- Job: carry the circuit of a palm-sized quadcopter and hold its four motors. 200 a year.
- Datum: the board's centre; x forward, arms on the diagonals.
- Motors: four rubber grommets at 62.5 mm along the diagonals, each for an 11 mm hole and a 1.6 mm edge. They go in empty, pinched flat; an 8.5 mm motor can is then pushed into each.
- Housing: 2 mm screws at 45 mm along each diagonal. Between 49 and 52 mm, each arm lies between two cheeks 9.8 mm apart. The body has a 59.3 mm square to lie in.
- USB socket, HRO TYPE-C-31-M-12: legs at x = -20.7 and -24.9, y = ±4.32; two locating pegs, for 0.65 mm holes, at x = -21.25, y = ±2.89; its mouth, at x = -27.5, must be flush with the rear edge.
- Battery socket: two 1 mm pins at x = 22 and 25, y = 12.4.
- Load: 17.5 N upward at one motor in a hard landing.
- Every gram counts.

The circuit needs a board anyway, so the board becomes the frame: four-layer FR4, 1.6 mm thick to suit the grommets, etched and then routed to outline.

The arms are 9.5 mm wide, which leaves 0.15 mm a side between the cheeks. At the 2.4 mm screw holes, 17.5 N at 17.5 mm gives 306 N mm on 7.1 x 1.6 mm, about 100 MPa. The arm's root, with a longer lever but no hole, sees about the same. Both are well within FR4's strength.

Each arm ends in a ring, 17.2 mm outside and 11 mm inside. A 5.5 mm gap lets the flattened grommet in from the side. It is 3 mm narrower than the can, so a loaded grommet stays put. A small notched fork stands on each ring.

The body is 55 mm square, which puts its rear edge at the USB mouth. Both sides are cut back 3.5 mm, which saves about half a gram. The socket legs get slots 0.6 mm wide, and the battery pins 1.3 mm holes. The USB socket's two pegs get unplated 0.65 mm holes at x = -21.25, y = ±2.89; without them it couldn't sit flat on the board.

CAD program (CadQuery, mm):

```python
"""Frame board."""

import math
import cadquery as cq

ARM = 62.5  # centre to motor axis
ARM_ANGLES = (45, -45, -135, 135)
BODY_HALF = 29.25  # the cover's outline; tray and board are offsets of it
ARM_HALF = 6.5
ARM_BLEND = 9
ARM_END_R = 11.75  # cover and tray end on this circle round each motor
BOARD_T = 1.6
BOARD_INSET = 1.75
BOARD_HALF = BODY_HALF - BOARD_INSET
WAIST_L, WAIST_DEPTH = 22, 3.5  # both sides are cut back to save weight
EYE_D, EYE_BORE = 17.2, 11
EYE_GAP, EYE_GAP_ANGLE = 5.5, 58  # passes the empty grommet, pinched flat, and is 3 narrower than the can
FORK_ANGLE, FORK_REACH, FORK_W, FORK_NOTCH, FORK_DEPTH = -17, 11, 6, 2.2, 1.8
ROUTER_R = 0.6
SCREW_AT, SCREW_HOLE = 45, 2.4  # along each arm
USB_L = 7.3
USB_X = USB_L / 2 - BOARD_HALF  # its mouth is flush with the board's edge, since the plug's body stops 0.45 before it
USB_LEGS = ((3.13, 1.7), (-1.05, 1.2))
USB_LEG_Y = 4.32
USB_LEG_SLOT = 0.6
USB_PEG_X, USB_PEG_Y, USB_PEG_HOLE = 2.6, 2.89, 0.65  # unplated; without them the socket can't sit flat
A30_X = 23.5
A30_Y = 12.4
A30_PITCH = 3
A30_PIN_HOLE = 1.3

ORIGIN, UP = (0, 0, 0), (0, 0, 1)


def on_arm(part, angle, along):
    """The part moved to a place on the arm at that angle: x points outward, y to its left."""
    return part.translate((along, 0, 0)).rotate(ORIGIN, UP, angle)


def outline(grow):
    """The body and its four arms, grown from the cover's outline."""
    plan = cq.Workplane("XY").rect(2 * (BODY_HALF + grow), 2 * (BODY_HALF + grow)).extrude(BOARD_T)
    arm = cq.Workplane("XY").rect(2 * (ARM + grow), 2 * (ARM_HALF + grow)).extrude(BOARD_T)
    for angle in ARM_ANGLES[:2]:
        plan = plan.union(arm.rotate(ORIGIN, UP, angle))
    return (
        plan.edges("|Z")
        .filter(lambda e: math.hypot(e.Center().x, e.Center().y) < ARM - ARM_END_R)
        .fillet(ARM_BLEND - grow)
    )


def board_outline():
    waist = (
        cq.Workplane("XY")
        .polyline([
            (-WAIST_L / 2 - WAIST_DEPTH, -BOARD_HALF),
            (WAIST_L / 2 + WAIST_DEPTH, -BOARD_HALF),
            (WAIST_L / 2, WAIST_DEPTH - BOARD_HALF),
            (-WAIST_L / 2, WAIST_DEPTH - BOARD_HALF),
        ])
        .close()
        .extrude(BOARD_T)
    )
    plan = (
        outline(-BOARD_INSET)
        .cut(waist)
        .cut(waist.rotate(ORIGIN, UP, 180))
        .edges("|Z")
        .filter(lambda e: abs(e.Center().x) < WAIST_L / 2 + 1)
        .fillet(WAIST_DEPTH)
    )

    notch = cq.Workplane("XY").center(FORK_REACH, 0).slot2D(2 * FORK_DEPTH, FORK_NOTCH).extrude(BOARD_T)
    fork = (
        cq.Workplane("XY")
        .polyline([
            (0, -FORK_W / 2 - 2),
            (FORK_REACH, -FORK_W / 2 + 0.4),
            (FORK_REACH, FORK_W / 2 - 0.4),
            (0, FORK_W / 2 + 2),
        ])
        .close()
        .extrude(BOARD_T)
        .cut(notch)
        .rotate(ORIGIN, UP, FORK_ANGLE)
    )
    eye = cq.Workplane("XY").circle(EYE_D / 2).extrude(BOARD_T).union(fork)
    opening = (
        cq.Workplane("XY")
        .circle(EYE_BORE / 2)
        .extrude(BOARD_T)
        .union(cq.Workplane("XY").box(EYE_D, EYE_GAP, BOARD_T, centered=(False, True, False)))
        .rotate(ORIGIN, UP, EYE_GAP_ANGLE)
    )
    for angle in ARM_ANGLES:
        plan = plan.union(on_arm(eye, angle, ARM)).cut(on_arm(opening, angle, ARM))

    motors = [(ARM * math.cos(math.radians(a)), ARM * math.sin(math.radians(a))) for a in ARM_ANGLES]
    return (
        plan.edges("|Z")
        .filter(lambda e: any(
            abs(math.hypot(e.Center().x - x, e.Center().y - y) - EYE_D / 2) < 0.01 for x, y in motors
        ))
        .fillet(ROUTER_R)
    )


holes = (
    cq.Workplane("XY")
    .polarArray(SCREW_AT, 45, 360, 4)
    .circle(SCREW_HOLE / 2)
    .extrude(BOARD_T)
)
pin_holes = (
    cq.Workplane("XY")
    .pushPoints([(A30_X - A30_PITCH / 2, A30_Y), (A30_X + A30_PITCH / 2, A30_Y)])
    .circle(A30_PIN_HOLE / 2)
    .extrude(BOARD_T)
)
peg_holes = (
    cq.Workplane("XY")
    .pushPoints([(USB_X + USB_PEG_X, -USB_PEG_Y), (USB_X + USB_PEG_X, USB_PEG_Y)])
    .circle(USB_PEG_HOLE / 2)
    .extrude(BOARD_T)
)

board = board_outline().cut(holes).cut(pin_holes).cut(peg_holes)
for x, length in USB_LEGS:
    board = board.cut(
        cq.Workplane("XY")
        .pushPoints([(USB_X + x, -USB_LEG_Y), (USB_X + x, USB_LEG_Y)])
        .slot2D(length, USB_LEG_SLOT)
        .extrude(BOARD_T)
    )

result = board
```
